A welded stainless instrument box, 170 × 320 mm outside with 3 mm walls, needs a flat frame around its open top that a gasket and lid can seal against; one is made a year. Measured from the box's centre, the 4 mm lid has M4 × 12 screws at 91 mm to each side, at 0, 83 and 166 mm both ways along the box, and at 30 mm to each side on the two end rows at 166 mm; the gasket is 1.6 mm thick when tightened. The lid goes 1.8 m under fresh water, no screw may open a path into the box, and an amplifier of 110 × 224 mm must pass through the opening.

The walls are too thin to hold threads or a gasket, so the rim is a separate ring of the same stainless steel, welded on top. It is cut flat on the laser from 8 mm plate. The core holes for the threads, 3.3 mm wide, are too narrow for a clean laser cut through 8 mm, so they are drilled and then tapped.

Outside it measures 194 × 344 mm, and its window 154 × 304 mm. That gives the gasket a band 20 mm wide and still lets the amplifier through.

The 14 M4 threads stand outside the walls, with 4 mm between thread and wall. They can go right through the plate, which is easy to tap, and water in them reaches only the outside. The screws engage 6.4 mm of the 8 mm.

At depth the water presses the lid onto the gasket, so the screws only have to give the first squeeze.

CAD program (CadQuery, mm):

```python
"""Box rim."""

import cadquery as cq

PLATE_R = 5  # corners of cut plates
BOX_W = 170
BOX_L = 320
RIM_OUT = 12
RIM_IN = 8
RIM_T = 8
LID_EDGE = 6
LID_SCREWS = [(s * (BOX_W / 2 + LID_EDGE), k * (BOX_L / 2 + LID_EDGE) / 2) for s in (-1, 1) for k in range(-2, 3)] + [(s * 30, t * (BOX_L / 2 + LID_EDGE)) for s in (-1, 1) for t in (-1, 1)]


def rounded_plate(width, length):
    return (
        cq.Workplane("XY")
        .rect(width, length)
        .extrude(RIM_T)
        .edges("|Z")
        .fillet(PLATE_R)
    )


def make_box_rim():
    window = rounded_plate(BOX_W - 2 * RIM_IN, BOX_L - 2 * RIM_IN)
    return (
        rounded_plate(BOX_W + 2 * RIM_OUT, BOX_L + 2 * RIM_OUT)
        .cut(window)
        .faces(">Z")
        .workplane(origin=(0, 0, RIM_T))
        .pushPoints(LID_SCREWS)
        .hole(4)  # outside the walls, so that no thread leaks
    )


result = make_box_rim()
```
